The underside of a 6 kg rover must close against stones, hold the cells up in their cradles and come off whenever the owner changes them. Measured from the floor under the middle axle, with x along the rover, the cells' undersides are at z 32.2 and stones 20 mm high must pass beneath. The frame's two walls, between y 58 and 60 on each side, have their lower edges at z 27.5 out to x ±97.8, and these rise from there at 45 degrees; between the walls, at each end, the body's lips face down at 45 degrees, with M3 threads at x ±105.7, y ±44.5, z 38.2. The whole rover may come down on one stone, on dry ground, and 2,000 are needed a year.

A stone under the middle can carry all 59 N. The floor therefore reaches out to y ±60, under both walls, and closes on them after 0.5 mm. Between walls 116 apart, the bending is 59 x 116 / 4 = 1,711 N mm; a strip 100 wide and 2 thick takes that at 26 MPa.

The tray is 5052 sheet, laser-cut and folded twice. Its underside lies at z 25, which leaves 5 mm over the stones. At each end the floor narrows to 115 so as to pass between the walls, and a flange rises at 45 degrees to lie flat on the lip. The screw holes are slots, 4.6 by 3.4, that run up the slope and take up the error of the folds. Above the floor 5.2 mm remain under the cells, for a soft pad.

CAD program (CadQuery, mm):

```python
"""Belly tray."""

import math
import cadquery as cq

DECK_Z = 84
FLOOR_Z = 25  # ground clearance
BODY_Y = 60  # outside of the nose and of the frame's walls
T = 2
BEND_R = 2
BEND_OUT = BEND_R + T
SLOPE = 45  # nose, tail, their lips and the belly's flanges
COS = math.cos(math.radians(SLOPE))
SLOPE_SETBACK = BEND_OUT * math.tan(math.radians(SLOPE / 2))
M3_CLEAR = 3.4
FOLD_GAP = 0.5
DECK_X = 92.5  # where deck and nose meet
NOSE_X = 122  # where nose and lip meet; the tail mirrors the nose
NOSE_Z = DECK_Z - (NOSE_X - DECK_X)
LIP_Y = BODY_Y - T - FOLD_GAP
BELLY_SCREW_DOWN, BELLY_SCREW_Y = 23, 44.5  # down the lip, and across
FLANGE_SCREW_Z = NOSE_Z - (BELLY_SCREW_DOWN + T) * COS
TRAY_X = NOSE_X - (BELLY_SCREW_DOWN - T) * COS - (FLANGE_SCREW_Z - FLOOR_Z)  # where floor and flange meet
FLANGE_SCREW_UP = (FLANGE_SCREW_Z - FLOOR_Z) / COS
FLANGE_LENGTH, FLANGE_DIP, FLANGE_EAR_Y, FLANGE_CHAMFER = 21.5, 2, 39, 3
FLANGE_SLOT = 4.6  # under the screws' heads; takes up the error of the folds
FLOOR_X = 91.5  # as far as here the floor reaches under the walls, which stop it in a knock


def both_sides(half):
    """Corners on the +x side, and their mirror images."""
    return [*half, *((-x, y) for x, y in reversed(half))]


def flange_plan():
    """A flange of the belly tray above its bend: across, and up from the floor's corner."""
    corners = both_sides([
        (LIP_Y, SLOPE_SETBACK),
        (LIP_Y, FLANGE_LENGTH - FLANGE_CHAMFER),
        (LIP_Y - FLANGE_CHAMFER, FLANGE_LENGTH),
        (FLANGE_EAR_Y, FLANGE_LENGTH),
        (FLANGE_EAR_Y - FLANGE_DIP, FLANGE_LENGTH - FLANGE_DIP),
    ])
    return cq.Sketch().polygon([*corners, corners[0]]).vertices("not <Y").fillet(1.5)


FLANGE_FACE = cq.Plane(origin=(TRAY_X, 0, FLOOR_Z), xDir=(0, 1, 0), normal=(COS, 0, -COS))

rise = (SLOPE_SETBACK + 1) * COS
bend = (
    cq.Workplane("XZ")
    .moveTo(FLOOR_X, FLOOR_Z)
    .lineTo(TRAY_X - SLOPE_SETBACK, FLOOR_Z)
    .tangentArcPoint((TRAY_X + SLOPE_SETBACK * COS, FLOOR_Z + SLOPE_SETBACK * COS), relative=False)
    .lineTo(TRAY_X + rise, FLOOR_Z + rise)
    .line(-T * COS, T * COS)
    .line(-COS, -COS)
    .tangentArcPoint((TRAY_X - SLOPE_SETBACK, FLOOR_Z + T), relative=False)
    .lineTo(FLOOR_X, FLOOR_Z + T)
    .close()
    .extrude(LIP_Y, both=True)
)
flange = (
    cq.Workplane(FLANGE_FACE)
    .placeSketch(flange_plan())
    .extrude(-T)
    .pushPoints(both_sides([(BELLY_SCREW_Y, FLANGE_SCREW_UP)]))
    .slot2D(FLANGE_SLOT, M3_CLEAR, 90)
    .cutBlind(-T)
    .union(bend)
)
tray = (
    cq.Workplane("XY", origin=(0, 0, FLOOR_Z))
    .rect(2 * FLOOR_X, 2 * BODY_Y)
    .extrude(T)
    .edges("|Z")
    .fillet(1)
    .union(flange)
    .union(flange.mirror("YZ"))
)

result = tray
```
